- A plain bearing for the small gear shafts in a servo. Four go into each servo, so 120,000 a year.
- Shaft: hardened and ground steel journal, 1.49 mm in diameter and 2.2 mm long, with a square shoulder that may rub on the bearing's inner face. The smallest shoulder is 1.8 mm across. The shaft has 0.1 mm of end play each way, so at mid play 2.1 mm of the journal is in the bearing.
- Housing: glass-filled nylon with a blind round seat of 3.0 mm. The seat is 2.3 mm deep, and the bearing's inner face stands 0.1 mm out of it. At the thinnest seat the nylon is 3.0 mm thick, which leaves a floor of 0.7 mm.
- The bearing must not creep round or work out of the nylon.
- Worst load is about 120 N sideways, at stall and nearly standing still. The fastest shaft turns at 5,040 rpm under a much lighter load.
- Greased once, at assembly.

Nylon alone would wear under a 1.5 mm journal: 120 N on 1.5 x 2.1 mm is about 38 MPa. A brass bush takes that pressure with grease and spreads the load over twice the diameter in the housing. At this volume, free-cutting brass C360 from bar is quick to turn.

The bore is reamed to 1.5 mm, which leaves 0.01 mm of play, because play here adds to the play of the gears. The length of 2.4 mm is a little more than the journal's, so the shaft's end does not touch the bottom of the seat.

Outside, the bush is knurled and 3.03 mm across, 0.03 mm tight, so the nylon grips it against turning. A 0.2 mm chamfer leads it into the seat. At the other end a 0.1 mm chamfer opens the bore to 1.7 mm for the journal. That leaves the smallest shoulder, 1.8 mm across, a ring only 0.05 mm wide to run on, which will do because the spur gears on these shafts hardly push along them.

CAD program (CadQuery, mm):

```python
"""Journal bush."""

import cadquery as cq

JOURNAL_BUSH_D, JOURNAL_BUSH_BORE_D = 3, 1.5
BUSH_L, BUSH_GRIP, BUSH_MOUTH = 2.4, 0.03, 0.1  # knurled outside
SMALL_EDGE = 0.2  # chamfer that leads the bush into its seat

result = (
    cq.Workplane("XY")
    .circle((JOURNAL_BUSH_D + BUSH_GRIP) / 2)
    .extrude(BUSH_L)
    .faces(">Z")
    .edges()
    .chamfer(SMALL_EDGE)
    .faces(">Z")
    .workplane(origin=(0, 0, BUSH_L))
    .hole(JOURNAL_BUSH_BORE_D)
    .faces("<Z")
    .edges(cq.selectors.RadiusNthSelector(0))
    .chamfer(BUSH_MOUTH)
)
```
